Inside a valve actuator, one piece has to hold the upper end of the output shaft and carry the electrics. Make 3,000 a year; it stays dry and greasy.

Positions are x, y from the output axis. The housing offers two ledges at one height, in a room 95 × 105 mm about (11.5, 4). They have M5 threads at (-8, -43), (16, -43), (-8, 49) and (16, 49), and 4 mm dowels at (28, -43) and (3, 48).

The shaft's bush is 14 mm outside with a flange below. The worm pushes the shaft sideways: 2.9 kN on this bush in use, 4.8 kN in a stall. It also pushes the shaft down or up, depending on which way the valve turns: about 1.1 kN in use, 1.8 kN in a stall. A 26 mm thrust washer on top of this piece takes the push down, and the bush's flange takes the push up.

On top go a switch block with M3 screws at (30.4, -23.7) and (30.4, 9.3), a heater with M3 at (-18, -29) and (16, -29), and a capacitor with M4 at (22.5, 27). Wires to the side and the back need tying down.

Everything here lies in one plane, so a flat plate does: 5 mm of 5052 aluminium, 70 × 101 mm, laser cut. The holes that place something are then reamed or milled in one holding.

The thickness is set by the shaft's end thrust and the threads. In a stall 1.8 kN bends the plate between its two rows of screws, 43 and 49 mm from the shaft. With ends free to tilt that is 1.8 × 43 × 49 / 92 = 41 N m, or 177 MPa in the 56 × 5 mm left beside the bush; with ends fully clamped it is half as much. 5052 in the H32 temper usually yields at about 190 MPa but is guaranteed only to about 160, so with free ends a stall could bend the plate for good. Tight screws prevent that: a clamped end needs 22 N m, and the two screws of a row, at 4.5 kN each and 4.5 mm from the plate's end, can hold (9 - 1) × 4.5 = 36 N m against a push up. So 5 mm holds only while the screws are tight, and the plate must not be made thinner. The bush presses on 14 × 5 mm with 4.8 kN, or 69 MPa, well below the metal's yield. The same 5 mm gives the M3 and M4 screws full threads without nuts underneath.

Since the plate locates a loaded shaft, dowels place it and the M5 screws, in 5.5 mm holes, clamp it. One dowel has a round hole of 4.03 mm. The other has a slot 1 mm longer that points at the first, so it stops the plate from turning but forgives an error in their distance. The worm's sideways push runs mostly along that slot, which leaves it to the first dowel and the screws' grip. Alone, the dowel would press on 4 × 5 mm with 4.8 kN in a stall, or 240 MPa, past yield. So the screws must be tight: at 4.5 kN each the four press with 18 kN, less 1.8 kN when the shaft pushes up. At a friction of 0.15 that holds 2.4 kN, and the dowel's share falls to 2.4 kN, or 120 MPa.

Two 5 mm holes near the edges each leave a 5 mm bar for a cable tie.

The part in CadQuery (millimetres):

```python
"""Deck."""

import math

import cadquery as cq

CLEAR = {2: 2.4, 3: 3.4, 4: 4.5, 5: 5.5, 6: 6.6, 8: 9}
EASY = 0.03
CENTRE = [(0, 0)]


def corners(w, h, x=0, y=0):
    return [(x + i * w / 2, y + j * h / 2) for i, j in ((-1, -1), (1, -1), (1, 1), (-1, 1))]


TOP_Y = 3
DECK_T = 5
DECK_X = 12
DECK_W = 70
DECK_L = 101
DECK_SCREWS = corners(24, 92, 4, TOP_Y)
DECK_DOWELS = [(28, -43), (3, 48)]
DOWEL_D = 4
DOWEL_SLOT = 1
DOWEL_ANGLE = math.degrees(math.atan2(DECK_DOWELS[1][1] - DECK_DOWELS[0][1], DECK_DOWELS[1][0] - DECK_DOWELS[0][0]))  # the second dowel's slot points at the first
UPPER_BUSH_D = 14
INSULATOR_SLOTS = [(-16.5, -2), (16.5, -2)]
HINGE, LEVER_L, LEVER_LIFT, ROLLER_D, ROLLER_RISE, PRESSED = (-8.6, 7.6), 16, 12.5, 4.8, 3.4, 9
LOBE_R = 14
LEVER_ANGLE = math.radians(LEVER_LIFT - PRESSED)
ROLLER = (
    HINGE[0] + LEVER_L * math.cos(LEVER_ANGLE) - ROLLER_RISE * math.sin(LEVER_ANGLE),
    HINGE[1] + LEVER_L * math.sin(LEVER_ANGLE) + ROLLER_RISE * math.cos(LEVER_ANGLE),
)
SWITCH_X, SWITCH_Y = LOBE_R + ROLLER_D / 2 + ROLLER[1], -ROLLER[0]
INSULATOR_SCREWS = [(SWITCH_X - y, SWITCH_Y + x) for x, y in INSULATOR_SLOTS]
CAPACITOR, CAPACITOR_EAR, HEATER, HEATER_HOLES = (-2, 27), 24.5, (-1, -29), [(-17, 0), (17, 0)]
CAPACITOR_SCREW, HEATER_SCREWS = [(CAPACITOR[0] + CAPACITOR_EAR, CAPACITOR[1])], [(HEATER[0] + x, HEATER[1]) for x, _ in HEATER_HOLES]
TIE_HOLES, TIE_HOLE = [(39.5, 17), (30, 46)], 5  # each leaves a bar at the edge for a cable tie


def holes(body, places, d):
    return body.faces(">Z").workplane(origin=(0, 0, DECK_T)).pushPoints(places).hole(d)


def deck_blank():
    deck = (
        cq.Workplane("XY")
        .box(DECK_W, DECK_L, DECK_T, centered=(True, True, False))
        .edges("|Z")
        .fillet(5)
        .translate((DECK_X, TOP_Y, 0))
    )
    deck = holes(deck, DECK_SCREWS, CLEAR[5])
    return holes(deck, TIE_HOLES, TIE_HOLE)


deck = deck_blank()
for places, d in ((CENTRE, UPPER_BUSH_D), (DECK_DOWELS[:1], DOWEL_D + EASY), (INSULATOR_SCREWS + HEATER_SCREWS, 3), (CAPACITOR_SCREW, 4)):
    deck = holes(deck, places, d)

slot = (
    cq.Workplane("XY")
    .pushPoints(DECK_DOWELS[1:])
    .slot2D(DOWEL_SLOT + DOWEL_D + EASY, DOWEL_D + EASY, DOWEL_ANGLE)
    .extrude(DECK_T)
)

result = deck.cut(slot)
```
